Balls reaching the end of a linear carriage must turn back into its return bore. This cap turns them and carries oil to them. Heights are from the bed, widths from the rail's centre, depths from the body's end face.

- Body end: 40 mm wide, 3.4 to 14 mm high. Socket 3 mm at centre, 11.2 mm high; slots 4 mm high × 4.4 mm wide at ±15 mm, 10.8 mm high; all 1 mm deep, with M2 screws through the slots.
- Balls: 2.381 mm, from ±12.2 to ±17 mm, 6.5 mm high.
- Inner guides: half-cylinders, radius 1.51 mm, 3.58 mm long, upright at ±14.6 mm, flat side against the body; pressed in, gate mark at either end. Grooves in the flat side lead oil from both ends to the balls.
- Retaining wire: 0.6 mm, at ±10.45 mm, 6.5 mm high, then a 1.2 mm knee and a 4.85 mm hook round the guide's axis (centre-line radii).
- Rail: 24 × 8.5 mm, grooved for the balls and slotted 0.85 mm high for the wire; don't touch.
- A flat plate with a 2.6 mm oil opening, 11.2 mm high, covers the front.
- -10 to 80 °C; 200,000 a year.

Acetal slides well against steel balls, and this shape at 200,000 a year calls for injection moulding, drawn along the rail.

The cap is 5.2 mm thick because the wire's hook reaches 5.15 mm. Each turn is a 2.7 mm passage, leaving 0.8 mm of wall before the wire. A keel 0.55 mm wide lies on the wire and starts 1.2 mm from the body, so the ball meets an unbroken ramp at about 20°.

The 2.94 mm spigot centres the cap. Two 3.94 mm bosses set its height and can slide sideways in their slots as the plastic shrinks or grows. All stand 0.8 mm high, so they don't bottom.

Guide seats of 1.5 mm radius and 3.5 mm length grip the guides, with a well at each end for the gate mark. Oil enters a 1.2 mm hole in a spout and follows a channel 0.8 mm wide and 0.3 mm deep. Pockets in the outer face even the walls.

CAD program (FreeCAD, mm):

```python
"""End cap."""

import math

import FreeCAD as App
import Part
from FreeCAD import Vector

RAIL_W = 24
RAIL_H = 8.5
RAIL_CHAMFER = 0.4
EDGE_BREAK = 0.3
BALL_Z = 6.5
BALL_D, BALL_Y = 2.381, 12.2  # 3/32 inch balls, picked from grades of +-0.015 to suit the gauged rail and body, for zero preload
TURN_R, TURN_D = 2.4, 2.7
TURN_Y = BALL_Y + TURN_R
WIRE_D, WIRE_Y = 0.6, 10.45  # leaves a way out of 1.86 to the body's edge, 0.52 less than a ball
HOOK_R = 4.85
KNEE_R = 1.2
BODY_W = 40
HEIGHT = 14
BODY_Z = 3.4
SCREW_Y, SCREW_Z = 15, 10.8
SCREWS = [(-SCREW_Y, SCREW_Z), (SCREW_Y, SCREW_Z)]
CAP_T, CAP_INSET, CAP_CHAMFER, DRAFT = 5.2, 0.25, 0.6, 0.6
OIL_Z, OIL_D, SPOUT_H = 11.2, 1.2, 1.3
SPOUT_D = 2.5
CAP_GAP, SCOOP_GAP, SCOOP_START = 0.25, 0.2, 2.6
KEEL_W, KEEL_START = 0.55, 1.2  # the scoop's tip lies on the wire and reaches under the balls, which meet its ramp at 20 degrees
SPIGOT_D = 3
SOCKET_W = 4
BOSS_PLAY, BOSS_H, BOSS_HOLE = 0.06, 0.8, 2.4
CORES = [(7.3, 11.2, 10.4, 2.4), (17.9, 10.6, 1.4, 4)]  # centre, width and height
CORE_DEPTH, CORE_R = 3.6, 0.5
HOOK_GROOVE_W, HOOK_GROOVE_Y = WIRE_D + 0.05, 18
DUCT_W = 0.8
DUCT_DEPTH = 0.3
WELL_W, WELL_H, WELL_DEPTH = 1.8, 0.55, 0.9
SEAT_R = 1.5
SEAT_H = 3.5
ORIGIN, X, Y, Z = Vector(0, 0, 0), Vector(1, 0, 0), Vector(0, 1, 0), Vector(0, 0, 1)
SLOPE = math.tan(math.radians(DRAFT))


def placed(profile, point, angle):
    """A profile of the XZ plane, turned about Z and moved to a point"""
    return profile.rotated(ORIGIN, Z, angle).translated(point)


def follow(profile, points):
    """Solids swept by a profile on the right of a path, along its lines and round its corners"""
    solids = []
    last = None
    for start, end in zip(points, points[1:]):
        angle = math.degrees(math.atan2(end.y - start.y, end.x - start.x)) - 90
        if last is not None:
            solids.append(placed(profile, start, last).revolve(start, Z, (angle - last) % 360))
        solids.append(placed(profile, start, angle).extrude(end - start))
        last = angle
    return solids


def end_outline(inset, corner, z):
    """Outline of the cap, set in from the body's ground faces."""
    x, low, high = BODY_W / 2 - inset, BODY_Z + inset, HEIGHT - inset
    points = [
        (x - corner, low), (x, low + corner), (x, high - corner), (x - corner, high),
        (corner - x, high), (-x, high - corner), (-x, low + corner), (corner - x, low),
    ]
    return Part.makePolygon([Vector(px, py, z) for px, py in points + points[:1]])


def round_rail(gap):
    """The rail's outline without its raceways, a gap further out."""
    x, top, corner = RAIL_W / 2 + gap, RAIL_H + gap, RAIL_CHAMFER + gap / 2
    return [Vector(x, 0, 0), Vector(x, top - corner, 0), Vector(x - corner, top, 0), Vector(0, top, 0)]


def rail_window(gap, groove_gap):
    """Opening for the rail, with a nose into each raceway."""
    outline = round_rail(gap)
    ball = Vector(BALL_Y, BALL_Z, 0)
    nose_r = BALL_D / 2 - groove_gap
    side = outline[0].x
    rise = math.sqrt(nose_r ** 2 - (side - BALL_Y) ** 2)
    below, above = Vector(side, BALL_Z - rise, 0), Vector(side, BALL_Z + rise, 0)
    turn = 180 - math.degrees(math.acos((side - BALL_Y) / nose_r))

    opening = Part.Face(Part.makePolygon([ORIGIN] + outline + [ORIGIN])).extrude(Vector(0, 0, CAP_T))
    opening = opening.cut(Part.makeCylinder(nose_r, CAP_T, ball))
    # The draft widens the opening toward the cap's front, round its corners too
    wedge = Part.Face(Part.makePolygon([ORIGIN, Vector(0, 0, CAP_T), Vector(CAP_T * SLOPE, 0, CAP_T), ORIGIN]))
    drafts = follow(wedge, [outline[0], below]) + follow(wedge, [above] + outline[1:])
    drafts.append(placed(wedge, below, 0).revolve(below, Z, turn))
    drafts.append(placed(wedge, above, -turn).revolve(above, Z, turn))
    drafts.append(placed(wedge, above, -turn).revolve(ball, Z, 2 * turn))
    half = opening.multiFuse(drafts).removeSplitter()
    return half.fuse(half.mirror(ORIGIN, X)).removeSplitter()


def core(y, z, width, height):
    """A drafted core with round corners"""
    corner_r = CORE_R + 0.1
    floor = CAP_T - CORE_DEPTH
    w, h = width - 2 * corner_r, height - 2 * corner_r
    low = Vector(y - w / 2, z - h / 2, 0)
    corners = [low, low + Vector(w, 0, 0), low + Vector(w, h, 0), low + Vector(0, h, 0)]
    side = Part.Face(Part.makePolygon([
        Vector(0, 0, floor),
        Vector(corner_r - CORE_DEPTH * SLOPE, 0, floor),
        Vector(corner_r, 0, CAP_T),
        Vector(0, 0, CAP_T),
        Vector(0, 0, floor),
    ]))
    middle = Part.makeBox(w, h, CORE_DEPTH, low + Vector(0, 0, floor))
    return middle.multiFuse(follow(side, corners + corners[:2])[1:]).removeSplitter()


def scoop_keel():
    """The scoop's tip: a rib in the plane of the balls that fills the wire's knee"""
    y = BALL_Z - KEEL_W / 2
    ramp_r, knee_r = HOOK_R - WIRE_D / 2, KNEE_R - WIRE_D / 2
    tip = WIRE_Y + WIRE_D / 2
    back = tip + BALL_Y - WIRE_Y
    centre = Vector(TURN_Y, y, 0)
    knee_x = tip + knee_r
    knee = Vector(knee_x, y, math.sqrt((ramp_r - knee_r) ** 2 - (TURN_Y - knee_x) ** 2))
    outward = (knee - centre).normalize()

    knee_start = knee - X * knee_r
    knee_mid = knee + (outward - X).normalize() * knee_r
    ramp_start = centre + outward * ramp_r
    ramp_end = Vector(back, y, math.sqrt(ramp_r ** 2 - (TURN_Y - back) ** 2))
    ramp_mid = centre + (ramp_start + ramp_end - centre * 2).normalize() * ramp_r
    lines = Part.makePolygon([ramp_end, Vector(back, y, KEEL_START), Vector(tip, y, KEEL_START), knee_start])
    side_view = Part.Wire(lines.Edges + [
        Part.Arc(knee_start, knee_mid, ramp_start).toShape(),
        Part.Arc(ramp_start, ramp_mid, ramp_end).toShape(),
    ])
    return Part.Face(side_view).extrude(Vector(0, KEEL_W, 0))


def cap_hollows(keel):
    """What is sunk into the cap's inner face: both ball turns and the oil's way to them"""
    # Beside the keel the scoop begins further back, where it has a land
    scoop = Part.makeCylinder(BALL_D / 2, SCOOP_START, Vector(BALL_Y, BALL_Z, 0)).cut(keel)

    # Outer wall of the turn, and the seat of the return guide
    centre = Vector(TURN_Y, BALL_Z, 0)
    rim_low, rim_high = centre + Vector(TURN_R, -TURN_D / 2, 0), centre + Vector(TURN_R, TURN_D / 2, 0)
    lines = Part.makePolygon([
        rim_high,
        centre + Vector(SEAT_R, TURN_D / 2, 0),
        centre + Vector(SEAT_R, SEAT_H / 2, 0),
        centre + Vector(0, SEAT_H / 2, 0),
        centre + Vector(0, -SEAT_H / 2, 0),
        centre + Vector(SEAT_R, -SEAT_H / 2, 0),
        centre + Vector(SEAT_R, -TURN_D / 2, 0),
        rim_low,
    ])
    rim = Part.Arc(rim_low, centre + Vector(TURN_R + TURN_D / 2, 0, 0), rim_high).toShape()
    turn = Part.Face(Part.Wire(lines.Edges + [rim])).revolve(centre, Vector(0, -1, 0), 180)

    # Oil duct from the spout, round the boss, to the return guide; a well at each end of its seat takes the guide's gate mark
    screw = Vector(SCREW_Y, SCREW_Z, 0)
    duct_top = OIL_Z + DUCT_W / 2
    duct = Part.makeCylinder(SOCKET_W / 2 + DUCT_W, DUCT_DEPTH, screw)
    duct = duct.common(Part.makeBox(SOCKET_W, SOCKET_W, DUCT_DEPTH, Vector(SCREW_Y - SOCKET_W, duct_top - SOCKET_W, 0)))
    duct = duct.fuse(Part.makeBox(SCREW_Y, DUCT_W, DUCT_DEPTH, Vector(0, duct_top - DUCT_W, 0)))
    duct = duct.cut(Part.makeCylinder(SOCKET_W / 2, DUCT_DEPTH, screw)).removeSplitter()
    well_l = SEAT_H + 2 * WELL_H
    well = Part.makeBox(WELL_W, well_l, WELL_DEPTH, centre - Vector(WELL_W / 2, well_l / 2, 0))

    half = scoop.multiFuse([turn, duct, well]).removeSplitter()
    return half.fuse(half.mirror(ORIGIN, X)).removeSplitter()


def locating_pin(diameter, y, z):
    """A pin on the cap's inner face, with its end chamfered"""
    pin = Part.makeCylinder((diameter - BOSS_PLAY) / 2, BOSS_H, Vector(y, z, -BOSS_H))
    return pin.makeChamfer(EDGE_BREAK, [e for e in pin.Edges if e.CenterOfMass.z < -0.9 * BOSS_H])


keel = scoop_keel()
hollows = cap_hollows(keel)

shrink = CAP_T * SLOPE
cap = Part.makeLoft([
    end_outline(CAP_INSET, CAP_CHAMFER, 0),
    end_outline(CAP_INSET + shrink, CAP_CHAMFER - (2 - math.sqrt(2)) * shrink, CAP_T),
], True, True)
cap = cap.cut(rail_window(CAP_GAP, SCOOP_GAP))

# Cored out under the plate
cores = [core(side * y, z, width, height) for y, z, width, height in CORES for side in (-1, 1)]
cap = cap.cut(cores).removeSplitter()
core_floor = CAP_T - CORE_DEPTH
cap = cap.makeFillet(CORE_R, [e for e in cap.Edges if abs(e.CenterOfMass.z - core_floor) < 1e-4])

cap = cap.fuse([keel, keel.mirror(ORIGIN, X)]).removeSplitter()
cap = cap.cut(hollows).removeSplitter()

# Seats of the wires' hooks
groove_low = BALL_Z - HOOK_GROOVE_W / 2
groove = Part.makeBox(2 * HOOK_GROOVE_Y, HOOK_GROOVE_W, CAP_T, Vector(-HOOK_GROOVE_Y, groove_low, SCOOP_START))
groove = groove.cut([
    Part.makeCylinder(HOOK_R - WIRE_D / 2, HOOK_GROOVE_W, Vector(y, groove_low, 0), Y) for y in (-TURN_Y, TURN_Y)
])
cap = cap.cut(groove).removeSplitter()

# Bosses and spigot that locate the cap on the body; the oil duct runs through the spigot
bosses = [locating_pin(SOCKET_W, y, z) for y, z in SCREWS]
spigot = locating_pin(SPIGOT_D, 0, OIL_Z)
spigot = spigot.cut(Part.makeBox(SPIGOT_D, DUCT_W, BOSS_H, Vector(-SPIGOT_D / 2, OIL_Z - DUCT_W / 2, -BOSS_H)))
spout = Part.makeCylinder(SPOUT_D / 2, SPOUT_H, Vector(0, OIL_Z, CAP_T))
cap = cap.fuse(bosses + [spigot, spout]).removeSplitter()

holes = [Part.makeCylinder(BOSS_HOLE / 2, 3 * CAP_T, Vector(y, z, -CAP_T)) for y, z in SCREWS]
holes.append(Part.makeCylinder(OIL_D / 2, 3 * CAP_T, Vector(0, OIL_Z, -CAP_T)))
cap = cap.cut(holes).removeSplitter()

result = cap
Part.show(result)
```
